Five line sensors hang under the nose of a small robot, 9.9 mm above the floor. They need shade from room light, and from their own emitters. Positions are from the middle of the axle, x along it, y forward.

- Sensor centres: (0, 40.4), (±12.6, 40.4) and (±26.2, 33.7).
- Each is an emitter and a receiver, 3.6 mm apart along x. Bodies are 2.8 × 3.5 mm and 1.9 mm deep; 2.4 mm lenses reach 3.9 mm below the board.
- Under hard braking or a leaning hand the nose tips onto the floor, with up to 10 N. The lenses must not touch.
- Fixing points: M2 standoffs above the board at (±32.5, 21.5).
- Board holes to stay open: (±20, 39.1), (±7, 42.3), (−20.5, 32.5) and (18.5, 32.5).
- Sheet edges 1 mm high pass below.

One black ABS moulding shades all five sensors, so there is one part to fit and its hoods cannot be mixed up.

Each hood has a room of 7 × 4.6 mm, 2.2 mm deep, for the two bodies, and below it a separate 2.8 mm bore for each lens. The 0.8 mm wall between the bores stops most of the light going straight from emitter to receiver. The rims reach 5.4 mm below the board. That is 1.5 mm past the lenses, and still leaves 4.5 mm to the floor.

The rims are also the skids. Their edges are rounded to 0.4 mm, and the hoods stand directly against the board, so a 10 N landing passes into it and does not bend the guard.

A strip 2.6 mm wide and 1.4 mm thick joins the hoods and leads back to two ears, where the standoffs' own screws hold it. The strip's path runs between the open holes. All rooms and bores draw toward the board with 1° of draft.

The part in CadQuery (millimetres):

```python
"""Sensor guard. A hood round each line sensor parts emitter from receiver and shades both; its rim is the skid when the robot noses over.
Its sole, z = 0, lies against the chassis"""

import math

import cadquery as cq

PCB = 1.6
WHEEL_D = 33
MOTOR_H = 10
AXLE_Z = WHEEL_D / 2
CHASSIS_TOP = AXLE_Z - MOTOR_H / 2
CHASSIS_Z = CHASSIS_TOP - PCB
M2_CLEAR = 2.2
POST_X = 32.5
POST_FRONT_Y = 21.5
DRAFT = 1
LINE_PITCH, LINE_Y = 12.6, 40.4
LINE_OUTER, LINE_APART = (26.2, 33.7), 3.6
GUARD_T, GUARD_W, GUARD_EAR_D, GUARD_WALL = 1.4, 2.6, 5.6, 1
GUARD_PATH = [(15, 38.5), (23, 35.2), (29.5, 32.5), (POST_X, 28), (POST_X, POST_FRONT_Y)]  # passes between the nose holes
HOOD_ROOM, HOOD_ROOM_R, HOOD_BORE = (7, 4.6, 2.2), 0.9, 2.8
SKID_Z, SKID_R = 4.5, 0.4  # the hoods' rims, 1.5 below the lenses


def both(x, y):
    """A point and its mirror image across the centre line."""
    return [(-x, y), (x, y)]


def row(count, pitch):
    return [(k - (count - 1) / 2) * pitch for k in range(count)]


def rounded(length, width, radius):
    return cq.Sketch().rect(length, width).vertices().fillet(radius)


FRONT_POSTS = both(POST_X, POST_FRONT_Y)
LINE_SENSORS = sorted([(x, LINE_Y) for x in row(3, LINE_PITCH)] + both(*LINE_OUTER))

path = [(-x, y) for x, y in reversed(GUARD_PATH)] + GUARD_PATH
length, width, depth = HOOD_ROOM
sole = cq.Plane(origin=(0, 0, 0), xDir=(1, 0, 0), normal=(0, 0, -1))  # looks down from the chassis

hood = (
    cq.Workplane(sole)
    .placeSketch(rounded(length + 2 * GUARD_WALL, width + 2 * GUARD_WALL, HOOD_ROOM_R + GUARD_WALL))
    .extrude(depth + GUARD_WALL, taper=DRAFT)
    .faces("<Z")
    .workplane()
    .slot2D(LINE_APART + HOOD_BORE + 2 * GUARD_WALL, HOOD_BORE + 2 * GUARD_WALL)
    .extrude(CHASSIS_Z - SKID_Z - depth - GUARD_WALL, taper=DRAFT)
    .faces("<Z")
    .edges()
    .fillet(SKID_R)
)
# the room for a sensor, with a bore each for its emitter and receiver
hollow = (
    cq.Workplane(sole)
    .placeSketch(rounded(length, width, HOOD_ROOM_R))
    .extrude(depth, taper=DRAFT)
    .faces("<Z")
    .workplane()
    .pushPoints(both(LINE_APART / 2, 0))
    .circle(HOOD_BORE / 2)
    .extrude(CHASSIS_Z - SKID_Z, taper=DRAFT)
)

guard = cq.Workplane("XY").pushPoints(FRONT_POSTS).circle(GUARD_EAR_D / 2).extrude(-GUARD_T)
for (ax, ay), (bx, by) in zip(path, path[1:]):
    strip = (
        cq.Workplane("XY")
        .center((ax + bx) / 2, (ay + by) / 2)
        .slot2D(math.hypot(bx - ax, by - ay) + GUARD_W, GUARD_W, math.degrees(math.atan2(by - ay, bx - ax)))
        .extrude(-GUARD_T)
    )
    guard = guard.union(strip)
for x, y in LINE_SENSORS:
    guard = guard.union(hood.translate((x, y, 0)))
for x, y in LINE_SENSORS:
    guard = guard.cut(hollow.translate((x, y, 0)))
guard = guard.pushPoints(FRONT_POSTS).hole(M2_CLEAR)

result = guard
```
